Hot water and then steam, at up to 131 °C, leave a pressure vessel's side valve through this piece, and staff catch the water in a jug. The valve has a socket facing straight down, 6.1 mm in bore and 5.75 mm deep, with its mouth 12.25 mm below the valve's axis and its centre 5.65 mm out from the vessel's wall; a 4 mm passage feeds it. The outlet must point down, stand at least 10 mm clear of the wall to let the jug's rim in, and end no more than 60 mm below the valve's axis; 1,500 are wanted a year.

A straight tube in that socket would leave only 2.65 mm to the wall, so the spout needs an offset. Copper tube, 6 mm outside with a 1 mm wall, bends easily, keeps the 4 mm passage and solders well into the socket. Tin-silver solder melts far above 131 °C. Nickel plating covers the outside.

Two opposite 42° bends with 9 mm of straight between them move the outlet 11.2 mm outwards and leave it pointing down. The gap to the wall becomes 13.8 mm. Both bends have a 10 mm centre-line radius, so one bending former serves.

The first straight is 11 mm, enough to fill the socket and leave 5 mm before the bend. The last is 12 mm, and the end lies about 50 mm below the valve's axis.

CAD program (FreeCAD, mm):

```python
"""Spout.

The origin is the centre of the tube's upper end, on the socket's floor, 6.5 mm below the valve's axis
and 5.65 mm out from the vessel's wall. +X points down and +Y away from the wall.
"""

import math

import FreeCAD as App
import Part
from FreeCAD import Vector

TUBE_D = 6
TUBE_WALL = 1
SPOUT_R = 10
SPOUT_BENDS = [(11, 42, SPOUT_R), (9, -42, SPOUT_R), (12, 0, 0)]


def polar(length, heading):
    """Vector in the XY plane, with the heading in degrees from +x."""
    way = math.radians(heading)
    return Vector(length * math.cos(way), length * math.sin(way), 0)


def bent(start, heading, bends):
    """Centre line in the XY plane through (feed, angle, radius) steps; a positive angle turns left.

    The heading is in degrees from +x.
    """
    edges = []
    for feed, angle, radius in bends:
        if feed:
            end = start + polar(feed, heading)
            edges.append(Part.LineSegment(start, end).toShape())
            start = end
        if angle:
            chord = 2 * radius * math.sin(math.radians(abs(angle) / 2))
            half_chord = 2 * radius * math.sin(math.radians(abs(angle) / 4))
            middle = start + polar(half_chord, heading + angle / 4)
            end = start + polar(chord, heading + angle / 2)
            edges.append(Part.Arc(start, middle, end).toShape())
            start = end
            heading += angle
    return Part.Wire(edges)


def rod(path, radius):
    """Solid round rod along a path that starts at the origin towards +x."""
    profile = Part.Wire([Part.makeCircle(radius, Vector(0, 0, 0), Vector(1, 0, 0))])
    return path.makePipeShell([profile], True, False)


path = bent(Vector(0, 0, 0), 0, SPOUT_BENDS)
spout = rod(path, TUBE_D / 2).cut(rod(path, TUBE_D / 2 - TUBE_WALL))

result = spout
Part.show(result)
```
